Each bellows of our pump ends in a PTFE flange, 101.8 mm across, on a 93 mm neck. A shaft plate lies on its front. Behind it we need a ring in two halves that lets the plate pull the bellows out; this job is one half.

Measured from the flange's back:
- The plate's rim, from 102 to 120 mm across, ends 0.2 mm short of it, so that the flange is squeezed.
- Eight M4 screws come through the rim, evenly spaced on a 110 mm circle, and reach 4.2 mm beyond it.
- The nearest fold's wall is 6.7 mm behind. Leave it at least 1.5 mm to move. The folds are 124 mm across.

The cylinder around it has a 128 mm bore. With the suction line blocked, the pull on a whole ring is 0.1 MPa × 8,825 mm² plus 190 N from the folds, or 1.07 kN. It moves in dry air, beside liquid at up to 100 °C. Yearly need: 4,000 halves.

A whole ring that grips behind a 101.8 mm flange could not pass over it, nor over the 124 mm folds, so the ring is split. Each half is laser cut from 5 mm stainless 304 sheet, then drilled and tapped.

- **Thickness:** the screws reach 4.2 mm past the rim, so in 5 mm their tips stay 0.8 mm below the surface that faces the fold. The fold keeps 6.7 − 5 = 1.7 mm.
- **Bore:** 93.6 mm clears the neck by 0.3 mm when cold and overlaps the flange by 4.1 mm all round. The pull then presses the PTFE with 1,070 / 1,258 mm² = 0.85 MPa. From 20 to 100 °C the PTFE grows by about 1%, or 0.47 mm on the neck's radius, and the steel bore by only 0.06 mm, so the hot neck fills the bore and is pinched by 0.47 − 0.06 − 0.3 = 0.11 mm a side. That is 0.24% of its radius. Even with PTFE's cold modulus of 500 MPa it gives only 0.0024 × 500 / (1 − 0.46) = 2.2 MPa, which the solid neck bears.
- **Outside:** 120 mm, flush with the plate and 4 mm clear of the cylinder.
- **Holes:** four M4 threads a half, the outer ones 22.5° from the split.
- **Split:** each half ends 0.5 mm short of the centre line. The 1 mm between them keeps the halves from butting before their holes meet the screws.

CAD program (CadQuery, mm):

```python
"""Backing ring half."""

import cadquery as cq

PLAY = 0.2
EDGE = 0.5
M4 = 4
FOLD_BORE = 88
FOLD_TIP = 2.5
BACKING_T = 5
PLATE_D = 120
BOLT_CIRCLE = 110
BOLTS = 8
NECK_D = FOLD_BORE + 2 * FOLD_TIP

ring = (
    cq.Workplane("XY")
    .circle(PLATE_D / 2)
    .circle((NECK_D + 3 * PLAY) / 2)
    .extrude(BACKING_T)
)
bolt_holes = (
    cq.Workplane("XY")
    .polarArray(BOLT_CIRCLE / 2, 180 / BOLTS, 360, BOLTS)
    .circle(M4 / 2)
    .extrude(BACKING_T)
)
half_space = cq.Workplane("XY", origin=(0, EDGE, 0)).box(
    2 * PLATE_D, PLATE_D, BACKING_T, centered=(True, False, False)
)

half = ring.cut(bolt_holes).intersect(half_space)

result = half
```
